This is the underside of a drone's detachable left wing, 814 mm long. From the root's leading edge as datum, the leading edge lies 31 mm aft at 254 mm out, 230 mm aft at 614 mm out and about 495 mm aft at the tip; the trailing edge runs from 354 to 529 mm aft. The depth under the chord plane falls from about 18 mm at the root to almost nothing at the tip. An upper skin is bonded on in the chord plane, and a frame of ribs and spars inside carries the bending. A control flap fills the trailing edge from 258 to 680 mm out, its hinge line starting 312 mm aft and swept 16°. A servo bay with an opening of 59 x 55 mm is centred 372 mm out and 214 mm aft. Air loads reach 370 Pa, the mass limit is 200 g, and 150 are made a year.

With a frame inside, the skin has to hold the wing's shape between ribs, pass 370 Pa to them and, closed by the upper skin, resist twist. ABS 0.75 mm thick weighs about 160 g; whether it is stiff enough is to be shown by a load test of the closed wing.

The skin parts from its neighbour in the chord plane. The half is then an open, shallow shell that lifts straight off a forming tool. The tool's face is the inside of the skin, because the ribs are glued there; any spread in sheet thickness shows only outside.

At 150 a year one thermoforming tool is easily paid for. An injection mould over 0.8 m long would not be, and so thin a wall would be hard to fill.

A router then cuts the flap's recess, with its front edge 1 mm ahead of the hinge line, and the servo opening with 5 mm corners. The skin starts 0.2 mm outside the root plane, so that the root rib and not the skin's edge meets the body.

CAD program (build123d, mm):

```python
"""Left lower skin.

x runs out along the wing, y aft and z up from the chord plane; the root's leading edge lies at x = 186, y = 325.
"""

import functools
import math
from build123d import *

WING = [
    (186, 325, 679, 26.5, 17), (280, 327, 679, 26, 15), (360, 328, 679, 25.5, 13), (400, 336, 682, 24.5, 12.5),
    (440, 356, 693, 23.5, 12), (580, 428, 733, 19.5, 11), (700, 492, 768, 16, 10.5), (800, 555, 797, 12.5, 10),
    (865, 614, 815, 10, 9), (920, 684, 831, 6.5, 7.5), (965, 754, 844, 3.5, 5.5), (1002, 822, 854.5, 0.3, 0.3)]
HALF_SPAN = 1000
ROOT = 186
WING_WALL = 0.75
EDGE = 0.5  # half the room between the skins at the trailing edge
SEAM = 0.09
END_GAP = 0.2  # a skin ends this far short of its end rib's face
SWEEP = 16  # of the trailing edge
ELEVON_IN = 444
ELEVON_OUT = 866
HINGE_Y = 637
HINGE_GAP = 1
ROD_X = 581
SERVO_Y = 531
SERVO_BAY = (59, 55)
SERVO_BAY_AT = (558, 539)
ARM_SLOT = (12, 27)


def between(rows, at):
    """The row at a station, on curves through the given rows that never overshoot them."""
    rates = [[(v - u) / (b[0] - a[0]) for u, v in zip(a, b)] for a, b in zip(rows, rows[1:])]
    slopes = [rates[0], *([2 * p * q / (p + q) if p * q > 0 else 0 for p, q in zip(a, b)] for a, b in zip(rates, rates[1:])), rates[-1]]
    if not rows[0][0] <= at <= rows[-1][0]:
        k = -(at > rows[0][0])
        return [v + s * (at - rows[k][0]) for v, s in zip(rows[k], slopes[k])]
    k = max(i for i, row in enumerate(rows[:-1]) if row[0] <= at)
    h = rows[k + 1][0] - rows[k][0]
    t = (at - rows[k][0]) / h
    return [(1 + 2 * t) * (1 - t) ** 2 * a + t * (1 - t) ** 2 * h * p + t * t * (3 - 2 * t) * b + t * t * (t - 1) * h * q
            for a, b, p, q in zip(rows[k], rows[k + 1], slopes[k], slopes[k + 1])]


def steps(start, end, count):
    return [start + (end - start) * k / count for k in range(count + 1)]


def wing_point(rows, side, x, t):
    """A point of the wing section at t squared of the chord: NACA four-digit thickness, with the tail reflexed."""
    _, nose, tail, up, low = between(rows, x)
    s = t * t
    thickness = 2.969 * t - 1.26 * s - 3.516 * s ** 2 + 2.843 * s ** 3 - 1.036 * s ** 4
    high = up * (1.04 - 0.53 * s * s) if side > 0 else low * (0.97 + 0.2 * s)
    return Vector(x, nose + s * (tail - nose), side * (thickness * high + EDGE * s ** 3))


def lifted(point, station, t, lift, across, outward):
    """The point moved off its surface by lift, staying in its section's plane."""
    normal = (point(station + 0.1, t) - point(station - 0.1, t)).cross(point(station, t + 0.001) - point(station, t - 0.001)).normalized()
    flat = normal - across * normal.dot(across)
    return point(station, t) + flat * (outward * lift / flat.length ** 2)


def spline(points):
    return Edge.make_spline(points, parameters=list(range(len(points))))


def lines(*points):
    return [Edge.make_line(a, b) for a, b in zip(points, points[1:]) if (a - b).length > 1e-6]


def wing_curve(rows, x, lift, side, start):
    """One side of a wing section, from the leading edge at the height start."""
    points = [lifted(functools.partial(wing_point, rows, side), x, t, lift, Vector(1, 0, 0), side) for t in steps(0, 1, 16)]
    return [Vector(x, points[0].Y, start), *points[1:]]


def trailing_edge(rows, x, wall, side):
    tail = between(rows, x)[2]
    return [Vector(x, tail + 0.7 * wall, side * (EDGE + 0.7 * wall)), Vector(x, tail + wall, side * SEAM)]


def skin_section(x, side):
    outer, inner = (wing_curve(WING, x, lift, side, side * SEAM) for lift in (WING_WALL, 0))
    rim = [*trailing_edge(WING, x, WING_WALL, side), Vector(x, inner[-1].Y, side * SEAM)]
    return Wire([spline(outer), *lines(outer[-1], *rim, inner[-1]), spline(inner[::-1]), *lines(inner[0], outer[0])])


def stations(rows, start, end, count):
    """Stations at even steps along the leading edge."""
    fine = steps(start, end, 400)
    run = [0]
    for a, b in zip(fine, fine[1:]):
        run.append(run[-1] + math.hypot(b - a, between(rows, b)[1] - between(rows, a)[1]))
    return [between(list(zip(run, fine)), s)[1] for s in steps(0, run[-1], count)]


UP = (0, 0, 1)


def skin_cuts(side):
    front = lambda x: HINGE_Y + (x - ELEVON_IN) * math.tan(math.radians(SWEEP)) - HINGE_GAP / math.cos(math.radians(SWEEP))
    with BuildSketch(mode=Mode.PRIVATE) as elevon:
        Polygon((ELEVON_IN, front(ELEVON_IN)), (ELEVON_OUT, front(ELEVON_OUT)), (ELEVON_OUT, front(ELEVON_OUT) + 70), (ELEVON_IN, front(ELEVON_IN) + 70), align=None)
        fillet(elevon.vertices(), 1.1)
    with BuildSketch(mode=Mode.PRIVATE) as servo:
        if side > 0:
            with Locations((ROD_X - 1, SERVO_Y)):
                RectangleRounded(*ARM_SLOT, 1.5)
        else:
            with Locations(SERVO_BAY_AT):
                RectangleRounded(*SERVO_BAY, 5)
    return {"slot for the servo arm" if side > 0 else "servo hatch": servo.sketch, "elevon cut-out": elevon.sketch}


def trimmed(formed, cuts):
    with BuildPart() as shell:
        add(formed)
        extrude([face for cut in cuts.values() for face in cut.faces()], amount=100, dir=UP, both=True, mode=Mode.SUBTRACT)
    return shell.part


def wing_skin(side):
    return trimmed(Solid.make_loft([skin_section(x, side) for x in stations(WING, ROOT + END_GAP, HALF_SPAN, 52)]), skin_cuts(side))


@functools.cache
def make_left_lower_skin():
    return wing_skin(-1)


result = make_left_lower_skin()
```
